This panel closes the lower part of a cabinet's side; another closes the upper part. Positions are from the front, then from the frame's underside.

1. The side is 1120 deep. A base rail lies at 0 to 35, a seam rail at 635 to 670.
2. M5 threads for this panel: 11 and 1109 from the front, at heights 50, 320 and 590; 208, 560 and 912 at 17.5; 210.5, 443.5, 676.5 and 909.5 at 652.5.
3. The upper panel uses threads at 327, 560 and 793, also at 652.5. Leave a 1 mm gap between the panels; above the threads at 210.5 and 909.5 the upper panel is cut 4.5 higher, so the gap there is 5.5.
4. Anchor nuts with 16 mm heads at 70, 127, 993 and 1050, height 17.5, stay reachable. The base rail stays bare over its whole height from 253.5 to 346.5 and from 773.5 to 866.5.
5. Left and right sides are alike. 80 a year, indoors, no load but handling.

Both panels must be screwed to one 35 mm rail, on the same line. A straight seam can't do that, so the edge is toothed. Four teeth, 91 wide, rise 27.5 above the seam and carry this panel's screws; the upper panel's tongues come down between them.

The panel carries nothing, so 1.5 mm DC01 is enough, laser-cut flat and powder-coated. The laser cuts the teeth without a tool. Thirteen 5.5 mm holes take the M5 screws, and four 18 mm windows clear the anchor nuts. The front and rear edges stay 1.5 inside the frame, and corners are rounded to 5. Two notches of 93 × 36 lie in the bottom edge.

Everything is symmetrical about the middle of the depth, so one panel fits either side.

CAD program (build123d, mm):

```python
"""Lower side sheet. The solid's origin lies on the frame's face, in the middle of the depth, 639.5 above the frame's underside; heights in the code count from the floor, 100 below that underside."""

from build123d import *

def grid(us, vs):
    return [(u, v) for u in us for v in vs]


def both(size):
    return (-size, size)


CUT = Mode.SUBTRACT
CLEAR = {3: 3.4, 4: 4.5, 5: 5.5, 6: 6.6, 8: 9, 10: 11, 16: 18}  # clearance holes, ISO 273 medium; M16 is 0.5 wider
DEPTH = 1120
BASE_Z = 100
TUBE = 35
HALF = TUBE / 2
MID_Y = DEPTH / 2
SEAM_RAIL_Z = 735
WALL_T = 1.5
WALL_EDGE = 1.5
WALL_R = 5
SEAM_Z = 739.5
SEAM_GAP = 1
TOOTH_W = 92
TOOTH_H = 27.5
TOOTH_PITCH = 116.5
NOTCH_W, NOTCH_H, NOTCH_FROM_MID = 93, 36, 260
EDGE_SCREW_Y = 11
EDGE_SCREW_ZS = (150, 420, 690, 789, 1177, 1601, 1877)
BASE_SCREW_PITCH = 352
EDGE_SCREWS = grid((EDGE_SCREW_Y, DEPTH - EDGE_SCREW_Y), EDGE_SCREW_ZS)
LOWER_SCREWS = [p for p in EDGE_SCREWS if p[1] < SEAM_Z] + [(MID_Y + k * BASE_SCREW_PITCH, BASE_Z + HALF) for k in (-1, 0, 1)] + [(MID_Y + k * TOOTH_PITCH, SEAM_RAIL_Z + HALF) for k in (-3, -1, 1, 3)]
ANCHORS = [(MID_Y + k, BASE_Z + HALF) for k in (*both(490), *both(433))]
ANCHOR_WINDOW = 18


def outline_of(points, mode=Mode.ADD):
    """A polygon in the open sketch, whichever way its points run."""
    turn = sum(a[0] * b[1] - a[1] * b[0] for a, b in zip(points, points[1:] + points[:1]))
    Polygon(*(points if turn > 0 else points[::-1]), align=None, mode=mode)


def pierce(points, d):
    """Round holes in the open sketch."""
    with Locations(*points):
        Circle(d / 2, mode=CUT)


def patch(us, vs, r=0, mode=Mode.ADD):
    """A rectangle between two pairs of edges, in the open sketch."""
    with Locations((sum(us) / 2, sum(vs) / 2)):
        if r:
            RectangleRounded(abs(us[1] - us[0]), abs(vs[1] - vs[0]), r, mode=mode)
        else:
            Rectangle(abs(us[1] - us[0]), abs(vs[1] - vs[0]), mode=mode)


def seam(gap, slit):
    """The toothed line between the side sheets, from front to rear, set off by gap; the outer teeth end slit higher."""
    line = [(WALL_EDGE, SEAM_Z + gap)]
    for k in (-3, -1, 1, 3):
        y0, y1 = (MID_Y + k * TOOTH_PITCH + v for v in both(TOOTH_W / 2 + gap))
        top = SEAM_Z + TOOTH_H + gap + slit * (abs(k) == 3)
        line += [(y0, SEAM_Z + gap), (y0, top), (y1, top), (y1, SEAM_Z + gap)]
    return line + [(DEPTH - WALL_EDGE, SEAM_Z + gap)]


with BuildPart() as piece:
    with BuildSketch(Plane.YZ.shift_origin((0, -MID_Y, -SEAM_Z))) as blank:
        outline_of([(DEPTH - WALL_EDGE, BASE_Z), (WALL_EDGE, BASE_Z), *seam(-SEAM_GAP / 2, 0)])
        fillet(blank.vertices(), WALL_R)
        for y in both(NOTCH_FROM_MID):
            patch([MID_Y + y + v for v in both(NOTCH_W / 2)], (BASE_Z - 5, BASE_Z + NOTCH_H), 1, CUT)
        pierce(LOWER_SCREWS, CLEAR[5])
        pierce(ANCHORS, ANCHOR_WINDOW)
    extrude(amount=-WALL_T)

result = piece.part
```
